This is the soft face of a stop. A painted steel frame comes to rest against it with up to 100 N, and neither paint nor box may be marked.

The tip sits in a metal cup that is already fixed: bore 14 mm, 5 mm deep, flat floor, with an M3 clearance hole on its axis. One M3 pan-head screw, head 5.6 mm across and 2.4 mm high, comes from the front and holds tip and cup to the panel behind. The frame must meet the tip alone, never the cup's rim or the screw. Indoors, 5 to 40 C. Two per box, 600 a year.

The face must not scratch paint, yet be firm enough to hold under its screw. Acetal does both and turns cleanly from bar, in one chucking.

The tip is 13.8 mm across, a loose fit in the 14 mm cup. At 7 mm high it stands 2 mm proud of the 5 mm deep cup, so the frame can't reach the rim. A 6 mm counterbore, 4 mm deep, sinks the screw's head 1.6 mm below the face and leaves a 3 mm floor under it. The through hole is 3.4 mm.

A 1 mm chamfer takes the sharp edge off the face. What remains is a ring of about 81 mm2, so 100 N gives 1.2 MPa, far below what acetal bears.

The part in build123d (millimetres):

```python
"""Stop tip."""

from build123d import *

PLAY = 0.2
CLEAR = {2: 2.4, 2.5: 2.9, 3: 3.4, 4: 4.5, 5: 5.5, 6: 6.6}
TIP_D = 14
TIP_H = 7
TIP_FLOOR = 3
TIP_SINK = 6


def disc(d, z0, z1, mode=Mode.ADD):
    with Locations((0, 0, (z0 + z1) / 2)):
        Cylinder(d / 2, abs(z1 - z0), mode=mode)


def rim(part, d, z):
    return [e for e in part.edges().filter_by(GeomType.CIRCLE) if abs(e.radius - d / 2) + abs(e.arc_center.Z - z) < 0.01]


with BuildPart() as tip:
    disc(TIP_D - PLAY, 0, TIP_H)
    chamfer(rim(tip, TIP_D - PLAY, TIP_H), 1)
    with Locations((0, 0, TIP_H)):
        CounterBoreHole(CLEAR[3] / 2, TIP_SINK / 2, TIP_H - TIP_FLOOR)

result = tip.part
```
